This part covers the right side of one length of a dinosaur's tail. The tail bends at upright pins, and this length lies between two of them, 900 mm apart. At each pin the next length swings up to 8° either way.

Measured from the front pin, the animal's outline is about 740 mm deep and 285 mm wide on this side at 100 mm back. At 800 mm back it is about 570 mm deep and 230 mm wide. A stretch stocking is drawn over the whole tail and must lie smoothly, bridging the joints. It can stretch to about twice its length.

The left half meets yours on the middle plane and is glued to it. Three bent steel ribs, roughly 195, 445 and 705 mm behind the front pin, will be fitted to your inside and glued. It hangs outdoors in rain and wind, and we need 30 a year.

The joints decide the length. Foam that ran up to the pins would jam when the tail bends, so both ends stop 100 mm short and the piece is 700 mm long.

With the next length cut back likewise, 200 mm is free at each pin. At 8° the flank, some 320 mm from the pin, opens or closes by 320 x tan 8° = 45 mm. The rims never touch, and the stocking stretches about 22% there, well inside its limit.

The piece is moulded foam with a 30 mm wall, open on the middle plane so that it pulls off sideways. The ends are flat. The hollow does not follow the ledge or the crease below it, so the wall is about 55 mm at the one and 22 mm at the other. Scales, shallow wrinkles and a ledge along the lower flank are moulded into the outside, so the stocking takes its shape from a firm bed.

The model, in FreeCAD:

```python
"""Right tail skin 3. x counts forward from the hips and z up from the ground; the front pin stands at x = -3100, and the right side is -y."""

import math
import FreeCAD as App
import Part
from FreeCAD import Vector

HIP_Z = 3100
TAIL_PINS = [-1000, -2100, -3100, -4000, -4800]  # upright pivots
WALL = 30  # moulded foam weighs as much as 80 of carved foam with its skin


def upright(*rows):
    """Rungs from rows of x, lowest z, highest z, half width, z of that width, fullness above and below."""
    return tuple((x, top, x, low, w, (top - mid) / (top - low), above, below) for x, low, top, w, mid, above, below in rows)


# rungs in side view: x, z of one edge; x, z of the other; half width; where the width lies, 0 to 1; fullness at each edge
TAIL = upright((-6280, 2800, 2825, 10, 2812, 2, 2), (-5980, 2895, 3070, 60, 2970, 2, 2.2), (-5680, 2990, 3255, 95, 3100, 2, 2.3), (-5360, 3010, 3365, 125, 3150, 2, 2.3),
               (-5000, 2910, 3345, 155, 3070, 2, 2.4), (-4570, 2840, 3310, 185, 3020, 2, 2.4), (-4050, 2825, 3365, 220, 3030, 2, 2.4), (-3500, 2845, 3490, 260, 3100, 2, 2.4),
               (-3100, 2870, 3640, 295, 3170, 2, 2.4), (-2650, 2885, 3755, 340, 3200, 2.1, 2.4), (-2200, 2860, 3825, 385, 3220, 2.1, 2.4), (-1850, 2790, 3895, 420, 3230, 2.1, 2.3),
               (-1500, 2650, 3990, 455, 3250, 2.2, 2.2), (-1200, 2510, 4060, 470, 3250, 2.2, 2.2), (-1000, 2490, 4070, 470, 3250, 2.2, 2.2))
TAIL_PITCH = (32, 30, 2.2)  # size of a scale along and across, and its factor at the last row; each scale is flat
# muscles, ridges and hollows: reach, height, then the line in side view
TAIL_RIDGE = ((110, 26, (-5500, 3130), (-4700, 3040), (-3800, 3070), (-3000, 3120), (-2200, 3070), (-1500, 2850)),)  # the flank ends in a ledge over the pale underside
# depth, then the line in side view
TAIL_CREASES = ((10, (-5400, 3080), (-4700, 2960), (-3800, 2980), (-3000, 3030), (-2200, 2990), (-1500, 2770)), (18, (-1950, 3600), (-1750, 3420), (-1500, 3350)),
                (18, (-2000, 3300), (-1750, 3200), (-1500, 3170)))
TAIL_WRINKLE = 4  # depth of the ring wrinkles
TAIL_GAP = 200  # free of foam at each pin


def pairwise(items):
    return list(zip(items, items[1:]))


def running(steps):
    """The running total of some steps, from 0."""
    out = [0]
    for s in steps:
        out.append(out[-1] + s)
    return out


def bisect(marks, s):
    """How many of the rising marks are not beyond s."""
    return sum(m <= s for m in marks)


def dot(u, v):
    return sum(a * b for a, b in zip(u, v))


def smooth(rows, step):
    """Rows at even steps, on curves that pass through the given ones and never overshoot them. step(f) is the step at the fraction f of the way."""
    gaps = [max(math.dist(a[:2], b[:2]), math.dist(a[2:4], b[2:4]), math.dist((a[0], *a[4:5]), (b[0], *b[4:5]))) for a, b in pairwise(rows)]
    rates = [[(v - u) / h for u, v in zip(a, b)] for (a, b), h in zip(pairwise(rows), gaps)]
    slopes = [rates[0], *([2 * p * q / (p + q) if p * q > 0 else 0 for p, q in zip(a, b)] for a, b in pairwise(rates)), rates[-1]]
    marks, spots, out = running(gaps), [0], []
    while spots[-1] < marks[-1]:
        spots.append(spots[-1] + step(spots[-1] / marks[-1]))
    for s in [s * marks[-1] / spots[-1] for s in spots]:
        k = min(bisect(marks, s), len(gaps)) - 1
        t, h = (s - marks[k]) / gaps[k], gaps[k]
        out.append(tuple(a + t * t * (3 - 2 * t) * (b - a) + t * (1 - t) * h * ((1 - t) * p - t * q) for a, b, p, q in zip(rows[k], rows[k + 1], slopes[k], slopes[k + 1])))
    return out


def arch(row, pitch=None, count=None):
    """Points at even steps over one rung, from edge to edge."""
    ax, az, bx, bz, w, mid, first, second = row
    fine = []
    for k in range(121):
        c, s = math.cos(k * math.pi / 120), math.sin(k * math.pi / 120) * (k < 120)
        n = first if c > 0 else second
        r = (abs(c) ** n + s**n) ** (-1 / n)
        f = mid - r * c * (mid if c > 0 else 1 - mid)
        fine.append((ax + (bx - ax) * f, w * r * s, az + (bz - az) * f))
    return divided(fine, count or max(round(sum(math.dist(a, b) for a, b in pairwise(fine)) / pitch), 6))


def divided(line, count):
    """The points that divide a line into equal steps."""
    run = running(math.dist(a, b) for a, b in pairwise(line))
    spots = [(bisect(run, run[-1] * k / count) - 1, run[-1] * k / count) for k in range(1, count)]
    return [line[0], *(between(line[i], line[i + 1], (s - run[i]) / (run[i + 1] - run[i])) for i, s in spots), line[-1]]


def between(a, b, f):
    return tuple(u + (v - u) * f for u, v in zip(a, b))


def shifted(p, way, by):
    return tuple(u + v * by for u, v in zip(p, way))


def unit(v):
    size = math.hypot(*v) or 1
    return tuple(u / size for u in v)


def laced(net, cut=None):
    """The triangles between neighbouring arches, as (arch, point) pairs. Their edges follow the creases."""
    for k, (p, q) in enumerate(pairwise(net)):
        cost = lambda i, j: math.dist(p[i], q[j]) + 3 * abs(cut[k][i] - cut[k + 1][j]) if cut else 0
        lag = lambda i, j: abs(i / (len(p) - 1) - j / (len(q) - 1)) * len(p)
        i = j = 0
        while i < len(p) - 1 or j < len(q) - 1:
            if j == len(q) - 1 or i < len(p) - 1 and (max(lag(i + 1, j), 1.3), cost(i + 1, j), lag(i + 1, j)) < (max(lag(i, j + 1), 1.3), cost(i, j + 1), lag(i, j + 1) + 1e-6):
                yield (k, i), (k + 1, j), (k, i + 1)
                i += 1
            else:
                yield (k, i), (k + 1, j), (k + 1, j + 1)
                j += 1


def outward(net):
    """The way out of the body at each point of a net."""
    sums = [[(0, 0, 0)] * len(row) for row in net]
    for corners in laced(net):
        a, b, c = (net[k][i] for k, i in corners)
        u, v = shifted(b, a, -1), shifted(c, a, -1)
        for k, i in corners:
            sums[k][i] = shifted(sums[k][i], (u[1] * v[2] - u[2] * v[1], u[2] * v[0] - u[0] * v[2], u[0] * v[1] - u[1] * v[0]), 1)
    sign = math.copysign(1, sum(n[1] for row in sums for n in row))
    return [[unit((sign * x, sign * y * (0 < i < len(row) - 1), sign * z)) for i, (x, y, z) in enumerate(row)] for row in sums]


def stroke(line):
    """The legs of a smooth line in side view, and its bounds."""
    points = smooth(line, lambda f: 50)
    return pairwise(points), [f(p[k] for p in points) for k in (0, 1) for f in (min, max)]


def toward(line, x, z, reach):
    """The shortest way from x, z to a stroke in side view, or None beyond reach."""
    legs, (x0, x1, z0, z1) = line
    best = None
    if x0 - reach < x < x1 + reach and z0 - reach < z < z1 + reach:
        for (ax, az), (bx, bz) in legs:
            f = min(max(((x - ax) * (bx - ax) + (z - az) * (bz - az)) / ((bx - ax) ** 2 + (bz - az) ** 2), 0), 1)
            way = ax + (bx - ax) * f - x, az + (bz - az) * f - z
            if math.hypot(*way) < reach:
                best, reach = way, math.hypot(*way)
    return best


def swelling(swells, p, n):
    """How far the muscles lift the hide at p. They blend into each other, and die out toward the middle plane."""
    lifts = []
    for reach, height, line in swells:
        way = toward(line, p[0], p[2], reach)
        if way:
            lifts.append(height * math.cos(math.pi / 2 * math.hypot(*way) / reach) ** 2)
    return math.hypot(*lifts) * math.sin(math.pi / 2 * min(max(n[1], 0) / 0.45, 1))


def ripple(p, size):
    """An uneven wave between -1 and 1."""
    x, y, z = (v / size for v in p)
    return (math.sin(x + 2 * math.sin(0.7 * z + y)) + math.sin(1.3 * z + 2 * math.sin(0.6 * x - 0.8 * y))) / 2


def worked(base, sizes):
    """A plain net with all the muscles, creases and wrinkles of the tail, and the depth that is cut at each point."""
    along, across, _ = TAIL_PITCH
    swells = [(reach, height, stroke(line)) for reach, height, *line in TAIL_RIDGE]
    creases = [(depth, stroke(line)) for depth, *line in TAIL_CREASES]
    net, cuts, normals = [list(row) for row in base], [[0] * len(row) for row in base], outward(base)
    for k in range(1, len(base) - 1):
        snap, count = 0.52 * sizes[k], len(base[k]) - 1
        for i, (p, n, before, after) in enumerate(zip(base[k], normals[k], divided(base[k - 1], count), divided(base[k + 1], count))):
            ring = unit(shifted(base[k][min(i + 1, count)], base[k][max(i - 1, 0)], -1))
            step = shifted(after, before, -1)
            step = shifted(step, ring, -dot(step, ring))
            grooves = []
            if n[1] > 0.2:
                for depth, line in creases:
                    way = toward(line, p[0], p[2], snap)
                    if way:
                        grooves.append(((way[0], -(n[0] * way[0] + n[2] * way[1]) / n[1], way[1]), depth))
            side = min(1, 1.5 * max(n[1], 0))
            cut = TAIL_WRINKLE * min(1, math.hypot(*step) / 2 / along) * max(0, min(1, 0.3 + (-1) ** k * (0.3 * (1 - side) + 1.8 * side * ripple(p, 2 * across))))
            for way, depth in grooves:
                if math.hypot(*way) < snap and abs(dot(way, step)) < 0.27 * dot(step, step):
                    p, cut = shifted(p, way, 0.72), depth * side
                    break
            net[k][i], cuts[k][i] = shifted(p, n, swelling(swells, p, n) - cut), cut
    return net, cuts


def carved():
    along, across, last = TAIL_PITCH
    rows = smooth(TAIL, lambda f: along * (1 + (last - 1) * f))
    sizes = [across * last ** (k / len(rows)) for k in range(len(rows))]
    return worked([arch(row, size) for row, size in zip(rows, sizes)], sizes)


def sunk(depth, step):
    """The rows of the tail, so far under its hide."""
    rows, out = smooth(TAIL, lambda f: step), []
    for k, (ax, az, bx, bz, w, *rest) in enumerate(rows):
        ux, uz = unit((bx - ax, bz - az))
        dax, daz, dbx, dbz, dw, *_ = shifted(rows[min(k + 1, len(rows) - 1)], rows[max(k - 1, 0)], -1)
        run_a, run_b = abs(dax * uz - daz * ux) + 1, abs(dbx * uz - dbz * ux) + 1
        a, b, c = (depth * min(math.hypot(1, s), 2) for s in ((dax * ux + daz * uz) / run_a, (dbx * ux + dbz * uz) / run_b, 2 * dw / (run_a + run_b)))
        if w - c > 6 and math.dist((ax, az), (bx, bz)) - a - b > 12:
            out.append((ax + ux * a, az + uz * a, bx - ux * b, bz - uz * b, w - c, *rest))
    return out


def under(depth, step=90, count=16):
    """A plain net so far under the hide."""
    return [arch(row, count=count) for row in sunk(depth, step)]


def facet(points):
    corners = [Vector(*p) for p in points]
    return Part.Face(Part.makePolygon(corners + corners[:1]))


def scales(net, cut=None):
    """Flat faces between the points of a net."""
    return [facet([net[k][i] for k, i in corners]) for corners in laced(net, cut)]


def flipped(net):
    return [[(x, -y, z) for x, y, z in row] for row in net]


def half(net, cut=None):
    """The solid between a net and its middle plane."""
    return Part.Solid(Part.Shell([*scales(net, cut), facet(net[0]), facet(net[-1]), facet([row[0] for row in net] + [row[-1] for row in net[::-1]])]))


def whole(net):
    """The solid between a net and its mirror image."""
    other = flipped(net)
    return Part.Solid(Part.Shell([*scales(net), *scales(other), *(facet(net[k] + other[k][-2:0:-1]) for k in (0, -1))]))


def less(solid, cutter):
    """What is left of a solid, without the offcuts."""
    return max(solid.cut(cutter).Solids, key=lambda s: s.Volume)


def tail_span(k):
    """From x to x of one length of the tail's foam."""
    return TAIL_PINS[k + 1] + TAIL_GAP / 2, TAIL_PINS[k] - TAIL_GAP / 2


def slab(back, front):
    return Part.makeBox(front - back, 4000, 4000, Vector(back, -2000, HIP_Z - 2000))


def stretch(net, cut, back, front):
    """The rings of a net that reach from x to x, with flat ends."""
    first, last = max(bisect([row[0][0] for row in net], back) - 2, 0), bisect([row[0][0] for row in net], front) + 2
    net = net[first:last]
    return [row if 0 < k < len(net) - 1 else [(row[0][0], y, z) for _, y, z in row] for k, row in enumerate(net)], cut[first:last]


def make_right_tail_skin_3():
    back, front = tail_span(2)
    core = half(*stretch(*carved(), back, front)).common(slab(back, front))
    core = core.mirror(Vector(0, 0, 0), Vector(0, 1, 0))
    hollow = whole([row for row in under(WALL) if back - 100 < row[0][0] < front + 100])
    return less(core, hollow)


result = make_right_tail_skin_3()
Part.show(result)
```
